A motor leaves the factory with its power connector open. Something has to keep dust and packing scraps out of it until the electrician pulls it off by hand and fits the plug.

From the top of the connector's flange, on its axis:
- the threaded shell is 28.6 mm across and stands 19 mm high
- four screw heads around it leave a circle 32.5 mm across
- the cover holds by itself through shipping, with no tool to fit or remove it, and does not mark the thread
- no part of the cover touches the contacts inside the shell
- 20,000 a year

Grip without a tool points to a soft cup that is stretched over the thread. It is moulded in TPE, which also spares the thread.

The mouth is 27.8 mm inside, 0.8 mm or 3% under the shell. The wall is 1.7 mm, making the cap 31.2 mm outside; even stretched by the full 0.8 mm it passes between the screw heads. A 0.5 mm lead-in at the mouth helps it start.

Inside, the cup is 20.5 mm deep at its edge and 22.8 mm in the middle, so the 19 mm shell goes fully in. The crown is domed by 2 mm.

Both walls lean 0.5° for release. The mould parts at the mouth, and the gate sits on a small pip at the crown's centre, so the cup fills evenly and the gate mark stays off the gripping surface.

The model, in CadQuery:

```python
"""Dust cap."""

import math
import cadquery as cq

DRAFT = 1.5
LEAD_IN = 0.5
CAP_D = 31.2
CAP_WALL = 1.7  # 3% tight on the receptacle's shell
CAP_H = 22.1
CAP_CROWN = 2
CAP_PIP = 0.8
BOBBIN_DRAFT = 0.5


def lean(depth, angle=DRAFT):
    return depth * math.tan(math.radians(angle))


def outline(points):
    """A sketch through (x, y) or (x, y, corner radius)."""
    corners = [p[:2] for p in points]
    sketch = cq.Sketch().polygon(corners + corners[:1])
    for x, y, radius in (p for p in points if len(p) == 3):
        sketch = sketch.reset().vertices(cq.selectors.NearestToPointSelector((x, y, 0))).fillet(radius)
    return sketch.reset()


outer, inner, slim = CAP_D / 2, CAP_D / 2 - CAP_WALL, lean(CAP_H, BOBBIN_DRAFT)
section = outline([
    (inner, LEAD_IN),
    (inner + LEAD_IN, 0),
    (outer, 0),
    (outer - slim, CAP_H, 4.5),
    (2.5, CAP_H + CAP_CROWN, 3),
    (0.6, CAP_H + CAP_CROWN + CAP_PIP),
    (0, CAP_H + CAP_CROWN + CAP_PIP),
    (0, CAP_H + CAP_CROWN - 1.3),
    (inner - slim, CAP_H - CAP_WALL + 0.1, 2.8),
])
cap = cq.Workplane("XZ").placeSketch(section).revolve(360, (0, 0, 0), (0, 1, 0))

result = cap
```
